Each cab door of a tow tractor is held open by a small gas stay. One end of the stay pivots under the dashboard plate, and this part carries that pivot.

- The plate is 12 mm thick; its underside is the datum. It has a 9 mm hole above the pivot, and its rear edge runs 17 mm behind that hole's middle.
- The stay's eye is 12 mm wide and 22 mm across. Its middle must run 18 mm below the datum, level with its mount on the door.
- A shoulder screw holds the eye from below: 10 mm shoulder, M8 thread 13 mm long.
- The stay pushes with 100 N. Allow 500 N sideways when wind throws the door open.
- The part goes on for good, before the steel plate is painted.
- 120 a year.

With its middle 18 mm down, a 12 mm eye has its upper face 12 mm below the plate. The part is therefore a 12 mm high spacer with a thread in it.

I turn it from S235 bar, 30 mm across, with an M8 thread right through, and weld it to the plate. The 12 mm of thread takes nearly all of the screw's 13 mm, and the tip runs free into the plate's 9 mm hole. The eye is 22 mm across, so a 30 mm face supports it all round.

A 500 N gust, 18 mm below the plate, bends the weld with only 9 N m. The plate ends 2 mm behind the boss, which is too narrow for a 3 mm weld, so the weld leaves out the 60° nearest that edge. The rest of it, round the 30 mm edge, sees about 10 MPa at most. The screw itself is the weaker piece, at about 100 MPa in its thread. Both outer edges have a 0.5 mm chamfer, so either end can go up.

CAD program (build123d, mm):

```python
"""Stay boss. z = 0 is its lower face, 12 mm below the plate's underside; z points up."""

import math
from build123d import *

def sin(degrees):
    return math.sin(math.radians(degrees))


def tan(degrees):
    return math.tan(math.radians(degrees))


BOSS_T = 12      # the boss's height; the tractor's roof rack stands on bosses of the same shape, hence the next name
RACK_GAP = BOSS_T


def course(points, radii, closed=False):
    """Straight lines through the points, with rounded corners."""
    points, marks, edges = [Vector(p) for p in points], [], []
    for k, (p, r) in enumerate(zip(points, radii)):
        if r and (closed or 0 < k < len(points) - 1):
            a, b = (points[k - 1] - p).normalized(), (points[(k + 1) % len(points)] - p).normalized()
            half = a.get_angle(b) / 2
            marks.append((p + a * (r / tan(half)), p + (a + b).normalized() * (r / sin(half) - r), p + b * (r / tan(half))))
        else:
            marks.append((p, None, p))
    for k, (start, middle, end) in enumerate(marks):
        following = marks[(k + 1) % len(marks)][0]
        if middle is not None:
            edges.append(Edge.make_three_point_arc(start, middle, end))
        if (closed or k < len(marks) - 1) and (following - end).length > 1e-6:
            edges.append(Edge.make_line(end, following))
    return Wire(edges)


def anticlockwise(corners):
    return sum(a[0] * b[1] - a[1] * b[0] for a, b in zip(corners, [*corners[1:], corners[0]])) > 0


def outline(*corners):
    """A face through corners (u, v) or (u, v, radius)."""
    corners = corners if anticlockwise(corners) else corners[::-1]
    return Face(course([c[:2] for c in corners], [c[2] if len(c) > 2 else 0 for c in corners], closed=True))


def profile(*steps):
    """The half section of a round piece about z, from steps (diameter, z) or (diameter, z, chamfer)."""
    points, corners = [Vector(step[0] / 2, step[1]) for step in steps], []
    for k, (p, step) in enumerate(zip(points, steps)):
        ends = [p + (q - p).normalized() * step[2] for q in (points[k - 1], points[(k + 1) % len(points)])] if len(step) > 2 else [p]
        corners += [(q.X, q.Y) for q in ends]
    return Plane.XZ * outline(*corners)


with BuildPart() as part:
    revolve(profile((8, 0), (30, 0, 0.5), (30, RACK_GAP, 0.5), (8, RACK_GAP)), Axis.Z)

result = part.part
```
